A safety rope holds a washing robot on a sloping solar array. Its swivel eye screws into a threaded anchor hidden inside a square tube; design that anchor.

1. Tube: 34 × 34 mm clear inside, wall 3 mm, open at its ends, with a 13 mm hole in the rear wall for the eye.
2. Eye: M12 thread, 21 mm long, measured from its 30 mm wide shoulder on the tube's outer face. The ring's centre stands 38 mm outside that face.
3. Load in a catch: 2.6 kN, straight out or sideways.
4. The anchor goes in from the tube's end. It must not spin while the eye is tightened, as no tool reaches it.
5. Rain gets into the tube.
6. 200 a year.

A loose nut would spin and would press on a small ring of thin wall. A rectangular block solves both. At 32 mm high in a 34 mm opening it slides in freely but jams after a degree or two of turn, and its 80 mm length spreads the pull along the wall.

The eye's thread passes 3 mm of wall and leaves 18 mm in the block, one and a half diameters. A sideways catch is the worst case: 2.6 kN × 41 mm = 107 N m tries to lever the eye out. Pivoting on a shoulder edge 15 mm from the axis, it pulls the thread with about 7 kN, or 7,100 / (π × 12 × 18) = 10 MPa of shear in the aluminium.

The block is 20 mm thick, so the thread ends inside it. It is sawn from 6061-T6 flat bar, drilled and tapped through in a jig, tumbled, and anodised against the damp.

The part in build123d (millimetres):

```python
"""Tether block. Its origin is the thread's mouth, on the face that bears on the tube's rear wall, 3 mm inside the tube's outer face; x runs along the tube, y out toward the eye."""

from build123d import *

X = Vector(1, 0, 0)
Y = Vector(0, 1, 0)
UP = (Align.CENTER, Align.CENTER, Align.MIN)
TETHER_BLOCK = (80, 20, 32)
EYE_THREAD = 12


def seat(point, axis, x_dir=None):
    """A place whose z points along axis."""
    return Plane(point, x_dir=x_dir or (Y if abs(Vector(axis).X) > 0.9 else X), z_dir=axis).location


def rods(d, length, way, *points, mode=Mode.ADD):
    with Locations(*[seat(p, way) for p in points]):
        Cylinder(d / 2, length, align=UP, mode=mode)


def holes(d, depth, way, *points):
    rods(d, depth, way, *points, mode=Mode.SUBTRACT)


with BuildPart() as backing:  # the eye's nut, inside the tube
    Box(*TETHER_BLOCK, align=(Align.CENTER, Align.MAX, Align.CENTER))
    holes(EYE_THREAD, TETHER_BLOCK[1], -Y, (0, 0, 0))  # tapped M12

result = backing.part
```
